Between a pump's return spring and its rubber piston cup goes a ring that spreads the spring's force, 16 N at rest and 37 N at full stroke. The cup's base is flat out to a radius of 13.25 mm, where a flexible lip starts and slopes outward to the rear; the lip must stay free to bend. The ring sits on a hub 11 mm in diameter that stands 1.5 mm above the cup's base. The spring is 20.4 mm outside and 17.6 mm inside, and has to stay centred. Everything moves together in silicone grease.

Pressed directly on the rubber, the spring would dent a narrow track and leave the cup's edge loose. This ring covers the base right out to the lip's root, 26.5 mm across, and stops there. It is 1.5 mm thick, flush with the hub's end, and its 11.3 mm hole slips over the hub.

A low collar, 17.2 mm across and standing 1.5 mm above the seat, centres the spring with 0.2 mm of play a side.

Acetal takes the spring's rubbing and the grease, and moulds in a simple two-plate tool parted on the spring's seat. The gate has to be on the rim, where a scar could cut the lip, so I take a flat 0.6 mm deep off the rim and gate there.

The part in OpenSCAD (millimetres):

```openscad
// Spreader.

$fn = 96;

PLAY = 0.2;
SEAT_R = 5.5;
GATE_FLAT = 0.6;
LIP_R = 15.65;
LIP_T = 1.2;
SPREADER_T = 1.5;
LIP_ROOT = LIP_R - LIP_T - 1.2;
RETURN_SPRING_WIRE = 1.4;
RETURN_SPRING_OUTER = 20.4;
SPIGOT_R = RETURN_SPRING_OUTER / 2 - RETURN_SPRING_WIRE - PLAY;

// Seats the return spring and clamps the cup's base out to the root of the lip, which it leaves free
module ring() {
    rotate_extrude()
        polygon([
            [SEAT_R + 0.15, 0], [LIP_ROOT, 0], [LIP_ROOT + 0.1, SPREADER_T], [SPIGOT_R, SPREADER_T], [SPIGOT_R - 0.1, 3],
            [SPIGOT_R - 1.1, 3], [SPIGOT_R - 1.2, SPREADER_T], [SEAT_R + 0.15, SPREADER_T],
        ]);
}

// a flat keeps the gate's scar off the cup's lip
module gate_flat() {
    translate([LIP_ROOT - GATE_FLAT, -2 * LIP_R, -2 * LIP_R])
        cube([LIP_R, 4 * LIP_R, 4 * LIP_R]);
}

difference() {
    ring();
    gate_flat();
}
```
